We need 200,000 lids a year for a freezer box with 81 vials, 9 x 9 at 14.2 mm. The user finds a vial's place through the shut lid.

Heights are from the box's standing plane, distances from its middle. The lid lands on a rim 29.5 mm up, 65.0 to 66.5 mm out. Inside the rim a band stands up to 33 mm, 64.5 mm out, with round front corners and 3.9 mm cuts at the rear, where the rim's outside has 5 mm cuts; the lid must seat one way only. Cap tops reach 49.5 mm and want 1 mm of air. The rack allows 53 mm in all.

Tipped over, the lid must hold 3.4 N of vials and itself, yet pull off below 15 N. Nothing may stick out past the rim.

Up to 30 N of boxes stand on top. Their foot rims enclose a recess 124.9 mm square and 0.5 mm deep, which should keep them from sliding.

Expect -196 to 121 °C and ethanol wipes.

The lid has to be clear, tough in the cold and safe in an autoclave, which points to PC, injection moulded from the centre of the roof.

The ceiling is at 51.5 mm. A 1.1 mm roof and 0.4 mm ribs bring the height to 53.0 mm. The four ribs are 40 x 2.5 mm, centred 60.8 mm out. They fit the upper box's recess with 0.4 mm of play and don't touch its bottom.

There is no room for a latch outside the rim, so four ridges inside the side walls grip the band by 0.5 mm. At an estimated skirt stiffness of 13 N/mm and a friction of 0.3 they hold 4 x 13 x 0.5 x 0.3 = 7.8 N, between the two limits. They run along the pull, and round noses lead them onto the band. A warm lid on a cold box loses most of this grip.

The 1.5 mm skirt has 1 degree of draft and copies the band's cut corners, so a turned lid stands high. Sixteen lines, moulded 0.04 mm deep, mark a cell over each vial.

The model, in build123d:

```python
"""Lid."""

from math import copysign, radians, sqrt, tan
from build123d import *

SIDE = 133
CORNER_R, LEAST_R = 3, 1  # front corners
CUT, CUT_R = 5, 1.5  # rear corners, which key the deck and the lid
RIM = 29.5  # where the lid lands on the base
CLEAR_H = 50  # from the seats to the lid's ceiling
WALL = 1.5
DRAFT = 0.5
COUNT = 9
PITCH = 14.2
WINDOW_TOP = 17.2
FOOT = 0.5
FLOOR = FOOT + WALL
SEAT_DEPTH = 0.5
SEAT_Z = FLOOR - SEAT_DEPTH
DECK_INSET = WALL + 0.35  # slides in the base and in the lid
LUG_PLAY = 0.3  # room past the catch
LUG_TOP = WINDOW_TOP - LUG_PLAY
LID_DRAFT = 1
LID_ROOF = 1.1
LID_TOP = SEAT_Z + CLEAR_H + LID_ROOF
LID_EDGE_R = 0.8
RIB_L, RIB_W, RIB_H, RIB_R, RIB_AT = 40, 2.5, 0.4, 0.1, 60.8
LINE_W, LINE_DEPTH = 0.5, 0.04
GATE_MARK_D, GATE_MARK_DEPTH = 8, 0.1
RIDGE_W, RIDGE_GRIP, RIDGE_NOSE = 1, 0.5, 1.2  # friction ridges
RIDGE_AT = 50  # here the skirt is springy (13 N/mm), so the lid grips over the mouldings' scatter
UP = (Align.CENTER, Align.CENTER, Align.MIN)


def lean(height, angle=DRAFT):
    """How far a drafted face moves over a height."""
    return height * tan(radians(angle))


def outline(inset=0):
    """The plan of the box: round front corners, cut rear corners."""
    with BuildSketch() as plan:
        Rectangle(SIDE - 2 * inset, SIDE - 2 * inset)
        chamfer(plan.vertices().group_by(Axis.Y)[-1], CUT - inset * (2 - sqrt(2)))
        fillet(plan.vertices().sort_by(Axis.Y)[2:], CUT_R)
        fillet(plan.vertices().group_by(Axis.Y)[0], max(CORNER_R - inset, LEAST_R))
    return plan.sketch


def drafted(inset, wide_z, narrow_z, angle=DRAFT):
    """The plan, extruded with draft from its wide end to its narrow end."""
    with BuildPart() as block:
        with BuildSketch(Plane.XY.offset(wide_z)):
            add(outline(inset))
        extrude(amount=narrow_z - wide_z)
        draft(block.faces().filter_by(Plane.XY, reverse=True), Plane.XY.offset(wide_z), copysign(angle, narrow_z - wide_z))
    return block.part


def make_ridge():
    """A friction ridge about its own middle; its round nose leads in at the skirt's edge."""
    with BuildPart() as ridge:
        with BuildSketch(Plane.XY.offset(RIM)):
            Rectangle(2 * WALL, RIDGE_W)
        extrude(amount=LID_TOP - RIM, taper=-DRAFT)
        fillet(ridge.edges().group_by(Axis.Z)[0].filter_by(Axis.Y), RIDGE_NOSE)
    return ridge.part


crest = SIDE / 2 - DECK_INSET - lean(RIM - LUG_TOP) - RIDGE_GRIP
with BuildPart() as lid:
    add(drafted(0, RIM, LID_TOP, LID_DRAFT))
    fillet(lid.edges().group_by(Axis.Z)[-1], LID_EDGE_R)

    # The hollow leaves two friction ridges on each side wall
    with BuildPart(mode=Mode.SUBTRACT) as hollow:
        add(drafted(WALL, RIM, LID_TOP - LID_ROOF, LID_DRAFT))
        fillet(hollow.edges().group_by(Axis.Z)[-1], LID_EDGE_R / 2)
        with GridLocations(2 * (crest + WALL), 2 * RIDGE_AT, 2, 2):
            add(make_ridge(), mode=Mode.SUBTRACT)

    with BuildSketch(Plane.XY.offset(LID_TOP)):
        with PolarLocations(0, 2, angular_range=180), GridLocations(PITCH, 0, COUNT - 1, 1):
            Rectangle(LINE_W, SIDE - 2 * WALL)
        with PolarLocations(RIB_AT, 4):  # the middle lines end at the ribs
            Rectangle(SIDE / 2 - RIB_AT, RIB_L, align=(Align.MIN, Align.CENTER), mode=Mode.SUBTRACT)
    extrude(amount=-LINE_DEPTH, mode=Mode.SUBTRACT)

    # The centre gate is sunk in a round mark
    with Locations((0, 0, LID_TOP - GATE_MARK_DEPTH)):
        Cylinder(GATE_MARK_D / 2, GATE_MARK_DEPTH, align=UP, mode=Mode.SUBTRACT)

    # Stacking ribs
    with BuildSketch(Plane.XY.offset(LID_TOP - LINE_DEPTH)):
        with PolarLocations(RIB_AT, 4):
            SlotOverall(RIB_L, RIB_W, rotation=90)
    extrude(amount=LINE_DEPTH + RIB_H)
    fillet(lid.edges().group_by(Axis.Z)[-1], RIB_R)

result = lid.part
```
